Each end of a servo motor's rotor core carries a ring from which metal is drilled to balance the rotor.

- Shaft seat 20.04 mm across; 5 mm of length is free for the ring at the rear end, 4 mm at the front.
- The ring is pressed on hot and must stay tight from 20 to 110 °C, with no other fastening.
- Its inner face lies against the core and close to the ends of strong magnets at radii from 19 to 22 mm. It must not draw their flux.
- The rotor is slid through a stator bore of 46 mm.
- At least 40 g·mm must be removable at each end.
- 10,000 a year.

The ring must be heavy, non-magnetic and easy to drill, which points to brass. Steel would short the magnets' ends. Aluminium weighs a third as much and would lose nearly all its grip when hot.

The bore is 20 mm, so the fit is 0.04 mm tight, and 0.025 mm in the loosest case. From 20 to 110 °C brass outgrows the steel shaft by 20 × 8.5e-6 × 90 = 0.015 mm, so 0.010 mm remains.

At 44 mm outside it passes the stator bore with 1 mm to spare all round and puts metal far from the axis. It is 4 mm thick. A flat-bottomed 5 mm hole, 3 mm deep at 18 mm radius, stops short of the magnets and removes 0.5 g, or 9 g·mm; six side by side give about 45 g·mm.

It is bored and parted from bar. Chamfers of 0.5 mm lead it onto the shaft.

The model, in CadQuery:

```python
"""Balancing plate."""

import cadquery as cq

LEAD_IN = 0.5
CORE_SEAT_D = 20
BALANCE_D, BALANCE_T, BALANCE_BORE = 44, 4, CORE_SEAT_D  # at least 0.010 of the grip is left at 110 C

bore = BALANCE_BORE
outside = BALANCE_D
length = BALANCE_T
edge = LEAD_IN

result = (
    cq.Workplane("XY")
    .circle(outside / 2)
    .circle(bore / 2)
    .extrude(length)
    .faces("<Z or >Z")
    .edges()
    .chamfer(edge)
)
```
